- Foot of a bench stand that carries a robot hand on a central post. Heights count from the table.
- The post's foot is 32.96 mm across and 3 mm high. Its lower face lies at 87 mm and has three M4 threads, 8.5 mm deep, on a 23 mm circle.
- A 5 mm lead with a 9.5 mm plug passes up the middle. Its spare loop, 24 mm in radius, lies inside the base.
- An M12 panel connector with a flange 15 mm across flats sits in the back at 22 mm height and stands 12.5 mm out from its seat. Behind the flange it has an M12 × 1 thread, 10 mm long, and no nut.
- A cover 106 mm across and 3.04 mm thick closes the underside with four M3 screws on a 97 mm circle.
- The whole product weighs 2.25 kg. It must not tip with 0.7 kg hung 165 mm from the axis; the hand's own offset adds 15 kg mm.
- Footprint with connector: within 140 by 140 mm. Indoor use, 200 a year.

Tipping sets the diameter. At 110 mm the load overhangs by 110 mm, so 0.7 × 110 = 77 kg mm stands against 2.25 × 55 − 15 = 109. With the connector the base measures 121 mm.

I turn it from 6061 bar, 90 mm high, and bore it to 90 mm from below. The lead's loop lies in there with room to spare. The 10 mm wall takes the cover's four blind M3 threads. A recess of 106.6 by 3.5 mm sinks the cover above the table.

The roof is 12 mm thick. A 3 mm deep seat centres the post and leaves 9 mm under the M4 screws, so a 16 mm screw reaches 7 mm into the post. The 12 mm centre bore passes the plug. At the back, a flat spot 19 mm across gives the connector's flange an even face on the round wall. The 12 mm hole there is tapped M12 × 1 through the 8.8 mm that remain, and the connector screws into it.

The model, in build123d:

```python
"""Base."""

import math
from build123d import *

FREE_HOLE = {1.6: 1.8, 2: 2.2, 2.2: 2.4, 3: 3.4, 4: 4.5}
LID_THREAD = (3, 0.5, 6, 1)
LEAD_IN = 0.3
BASE_D, BASE_H = 110, 90
BASE_BORE, BASE_ROOF = 90, 12  # hollow, open below
LID_CIRCLE = 97
LID_SCREWS = 4
LID_RECESS = 3.5
LID_ROOM = 106.6
SOCKET_Z, SOCKET_D, SOCKET_SPOT, SOCKET_FACE = 22, 12, 19, 53.8  # M12 round connector (IEC 61076-2-101) in the back
POST_FOOT_D = 33
POST_SUNK = 3
POST_CIRCLE = 23
CABLE_BORE = 12
LOW = (Align.CENTER, Align.CENTER, Align.MIN)
Y = Vector(0, 1, 0)
Z = Vector(0, 0, 1)


def polar(r, degrees):
    return r * math.cos(math.radians(degrees)), r * math.sin(math.radians(degrees))


def rod(at, along, d, length, mode=Mode.ADD):
    with Locations(Plane(at, z_dir=along)):
        Cylinder(d / 2, length, align=LOW, mode=mode)


def bore(at, along, d, depth):
    rod(at, along, d, depth, Mode.SUBTRACT)


def figure(points, mode=Mode.ADD):
    """A polygon, whichever way round its corners are listed."""
    turn = sum(a[0] * b[1] - a[1] * b[0] for a, b in zip(points, [*points[1:], points[0]]))
    Polygon(*(points if turn > 0 else points[::-1]), align=None, mode=mode)


def turned(points):
    """A body of revolution about z from (radius, z) corners."""
    with BuildSketch(Plane.XZ) as half:
        figure(points)
    revolve(half.sketch, Axis.Z)


def drill_point(at, along, d):
    with Locations(Plane(at, z_dir=along)):
        Cone(d / 2, 0, 0.3 * d, align=LOW, mode=Mode.SUBTRACT)


def blind(at, along, d, less, depth, past):
    """A blind tapped or reamed hole: its full size, then the core hole, so much less, with the drill's point."""
    core, at, along = d - less, Vector(at), Vector(along)
    drilled = depth + past
    bore(at, along, d, depth)
    bore(at, along, core, drilled)
    drill_point(at + along * drilled, along, core)


POST_BOLTS = [polar(POST_CIRCLE / 2, 90 + 120 * k) for k in range(3)]
LID_BOLTS = [polar(LID_CIRCLE / 2, 45 + 360 / LID_SCREWS * k) for k in range(LID_SCREWS)]
POST_Z = BASE_H - POST_SUNK

r, seat, under = BASE_D / 2, POST_FOOT_D / 2, BASE_H - BASE_ROOF
with BuildPart() as base:
    turned([(LID_ROOM / 2, 0), (r - 0.5, 0), (r, 0.5), (r, BASE_H - 0.4), (r - 0.4, BASE_H), (seat + LEAD_IN, BASE_H), (seat, BASE_H - LEAD_IN), (seat, POST_Z), (CABLE_BORE / 2, POST_Z),
            (CABLE_BORE / 2, under), (BASE_BORE / 2, under), (BASE_BORE / 2, LID_RECESS), (LID_ROOM / 2, LID_RECESS)])
    for at in POST_BOLTS:
        bore((*at, under), Z, FREE_HOLE[4], BASE_ROOF)
    for at in LID_BOLTS:
        blind((*at, LID_RECESS), Z, *LID_THREAD)
    bore((0, BASE_BORE / 2 - 2, SOCKET_Z), Y, SOCKET_D, 20)
    bore((0, SOCKET_FACE, SOCKET_Z), Y, SOCKET_SPOT, 5)

result = base.part
```
